This shaft takes the last gear mesh and turns the steering arm. Heights are in mm from the lower bearing's lower face.

- Bearings: 5 x 13 x 4 at 0 to 4, on a fixed 5 mm post; 6 x 12 x 3 at 8.7 to 11.7, in the case.
- Drive: an 11-tooth pinion, module 0.5, shift +0.35, 11.25 from the axis, with teeth from 1.65 to 6.15; ratio 34:11. Above it, up to 8.35, turns a wheel of 15.36 diameter on the same axis.
- Stops: two case faces, 1.2 off the axis, above 6.1, at 90° each way.
- Seal: an O-ring on 6 mm diameter, near 12.3.
- Arm: standard 25-tooth spline, 5.9 across, from 13.4 to 17.4, with an M3 screw 6 deep.
- Sensor: a 3 mm shaft with a springy 1.64 blade, 0.3 off centre, comes up through the post.

Stall: 2.16 N m, with 108 N on the arm. Wet, gritty tracks. 3,000 a year.

Stall torque passes from gear to arm within 17.4 mm of height, so wheel, stop and spline are one piece. It is turned from 16MnCr5, hobbed, case-hardened, ground on its fits and nickel-plated against wet.

The lower bearing sits inside the wheel, which saves height and leaves 1.2 mm of steel under the tooth roots. The wheel's face is 4 mm for a tooth load of 2,160 / 8.5 = 254 N. Above it the shoulder is 6.8 mm in diameter, because the neighbouring wheel passes 3.57 mm from the axis. A 2.4 mm wide lug on the far side meets the stops.

The spline is broached, and the broach runs out in a 5.2 mm neck. Round the screw hole, torsion there is 88 MPa. A 20° cone behind the neck leads the O-ring onto the journal. The slot for the sensor blade is 1.6 mm wide, so the blade springs in without play, and 0.3 mm off centre.

CAD program (CadQuery, mm):

```python
"""Output shaft."""

from math import atan2, cos, hypot, pi, radians, sin, sqrt, tan
import cadquery as cq

lead_in = 0.3
collar_z = 39.6

# output wheel
module, teeth, shift = 0.5, 34, -0.35
pressure_angle, backlash = 20, 0.03
pitch_d = module * teeth
tip_d = module * (teeth + 2 + 2 * shift)
root_d = module * (teeth - 2.5 + 2 * shift)
output_face = 4
tooth_chamfer = 0.1
output_z = 27.9
ceiling_z = 34.9
upper_bearing, lower_bearing = (6, 12, 3), (5, 13, 4)  # MR126 and 695: bore, outside, width
upper_bearing_z = ceiling_z
lower_bearing_z = 26.2
end_float = 0.1
bearing_press = 0.01
lower_seat_d = lower_bearing[1] - bearing_press
spline_teeth, spline_d, spline_root_d = 25, 5.9, 5.25  # 25T servo spline
spline_top_z, spline_bevel = 43.6, 0.25
neck_d, neck_w = 5.2, 0.5  # the spline's broach runs out here, inside the collar
arm_screw_d, arm_screw_depth = 3, 6  # M3 arm screw
index_r, index_d = 2.05, 0.5
shaft_shoulder_d, shaft_fillet, hub_d = 6.8, 0.38, 15.2
stop_w, stop_h, stop_fillet = 2.4, 2.4, 2.8  # the lug that ends the travel
relief_d = 10.4
relief_depth = 0.3
key_w, key_l, key_depth, key_offset, key_lead_in = 1.6, 4.6, 1.8, 0.3, 0.2  # off centre, so the blade enters one way only
seal_lead_l, seal_lead_angle = 0.5, 20  # leads the O-ring from the neck onto the journal, ISO 3601-2
seal_lead_d = upper_bearing[0] - 2 * seal_lead_l * tan(radians(seal_lead_angle))


def level(z):
    return cq.Workplane("XY", origin=(0, 0, z))


def polar(r, angle):
    return r * cos(angle), r * sin(angle)


def stop_outline():
    """The output shaft's shoulder and its lug, which is drawn on past the hub."""
    lug_l = hub_d / 2 + 1
    return (
        cq.Sketch()
        .circle(shaft_shoulder_d / 2)
        .push([(lug_l / 2, 0)])
        .rect(lug_l, stop_w)
        .reset()
        .clean()
        .vertices("<X")
        .fillet(stop_fillet)
        .reset()
    )


def flank(low_d, high_d):
    """Radius and half angle along one involute flank, from low_d up to high_d."""
    angle = radians(pressure_angle)
    base_r = pitch_d / 2 * cos(angle)
    thickness = module * (pi / 2 + 2 * shift * tan(angle)) - backlash
    first, last = (sqrt(max((d / 2 / base_r) ** 2 - 1, 0)) for d in (low_d, high_d))
    rolls = [first + (last - first) * k / 2 for k in range(3)]
    return [(base_r * hypot(1, t), thickness / pitch_d + tan(angle) - angle - t + atan2(t, 1)) for t in rolls]


def toothed(z):
    """The wheel's outline with round roots and a tooth on +X."""
    foot_r, pitch = (root_d + module) / 2, 2 * pi / teeth
    (base_r, foot), (mid_r, mid), (tip_r, tip) = flank(2 * foot_r, tip_d)
    outline = level(z).moveTo(*polar(foot_r, -foot))
    for k in range(teeth):
        a = k * pitch
        outline = (
            outline.lineTo(*polar(base_r, a - foot))
            .threePointArc(polar(mid_r, a - mid), polar(tip_r, a - tip))
            .threePointArc(polar(tip_r, a), polar(tip_r, a + tip))
            .threePointArc(polar(mid_r, a + mid), polar(base_r, a + foot))
            .lineTo(*polar(foot_r, a + foot))
            .threePointArc(polar(root_d / 2, a + pitch / 2), polar(foot_r, a + pitch - foot))
        )
    return outline.close()


def turned(*corners):
    """A round piece, from the (diameter, height) corners of its half section."""
    section = cq.Workplane("XZ").polyline([(d / 2, z) for d, z in corners]).close()
    return section.revolve(360, (0, 0, 0), (0, 1, 0))


def on_output(z):
    """A height in the case, as measured from the output shaft's lower face."""
    return z - lower_bearing_z


def output_profile():
    """The output shaft's turned outside above the hub, as (diameter, height)."""
    seat, neck, top = (on_output(z) for z in (upper_bearing_z - end_float, collar_z - neck_w, spline_top_z))
    return [(shaft_shoulder_d, on_output(output_z + output_face + stop_h)), (shaft_shoulder_d, seat), (upper_bearing[0], seat),
            (upper_bearing[0], neck - 2 * tooth_chamfer), (spline_d, neck),
            (spline_d, top - spline_bevel), (spline_d - 2 * spline_bevel, top)]


def recess_profile():
    """The lower bearing's seat in the output shaft, from its mouth on, as (diameter, height)."""
    depth = lower_bearing[2]
    return [(lower_seat_d + 2 * lead_in, 0), (lower_seat_d, lead_in), (lower_seat_d, depth), (relief_d, depth), (relief_d, depth + relief_depth)]


def flute_corners():
    """The right-angled V between two spline teeth, on +X."""
    depth = (spline_d - spline_root_d) / 2
    return [(spline_d / 2, -depth), (spline_root_d / 2, 0), (spline_d / 2, depth)]


wheel, top, floor = on_output(output_z), on_output(spline_top_z), lower_bearing[2] + relief_depth
wheel_top, flutes, neck = wheel + output_face, on_output(collar_z), on_output(collar_z - neck_w)

# hub with the stop lug, and the wheel
part = (
    cq.Workplane("XY")
    .circle(hub_d)
    .extrude(wheel_top)
    .union(level(wheel_top).placeSketch(stop_outline()).extrude(stop_h))
    .edges(cq.selectors.BoxSelector((-10, -10, wheel_top - 0.1), (10, 10, wheel_top + 0.1), boundingbox=True))
    .fillet(shaft_fillet)
    .intersect(cq.Workplane("XY").circle(hub_d / 2).extrude(top))
    .union(toothed(wheel).extrude(output_face))
)

# journal, neck with the seal's lead-in, and spline
part = part.union(turned((0, wheel_top + stop_h), *output_profile(), (0, top)))
part = part.cut(turned((neck_d, neck), (seal_lead_d, neck), (upper_bearing[0], neck - seal_lead_l), (hub_d, neck - seal_lead_l),
                       (hub_d, flutes), (neck_d, flutes)))
flute = cq.Workplane("XY").polyline(flute_corners()).close().extrude(top - flutes).val()
part = part.cut(
    level(flutes)
    .polarArray(0, 180, 360, spline_teeth)
    .eachpoint(lambda loc: flute.moved(loc), useLocalCoordinates=True)
)
part = (
    part.faces(">Z")
    .workplane(origin=(0, 0, top))
    .cskHole(arm_screw_d, arm_screw_d + 2 * tooth_chamfer, 90, arm_screw_depth)
)

# index dot for mid travel
part = part.cut(
    cq.Workplane(obj=cq.Solid.makeCone(0, index_d / 2, index_d / 2, pnt=cq.Vector(index_r, 0, top - index_d / 2)))
)

# seat of the lower bearing, and key slot for the potentiometer
part = (
    part.cut(turned((0, 0), *recess_profile(), (0, floor)))
    .cut(level(floor).center(0, key_offset).slot2D(key_l, key_w).extrude(key_depth))
    .edges(cq.selectors.BoxSelector((-key_l, -key_l, floor - 0.1), (key_l, key_l, floor + 0.1), boundingbox=True))
    .chamfer(key_lead_in)
)

result = part
```
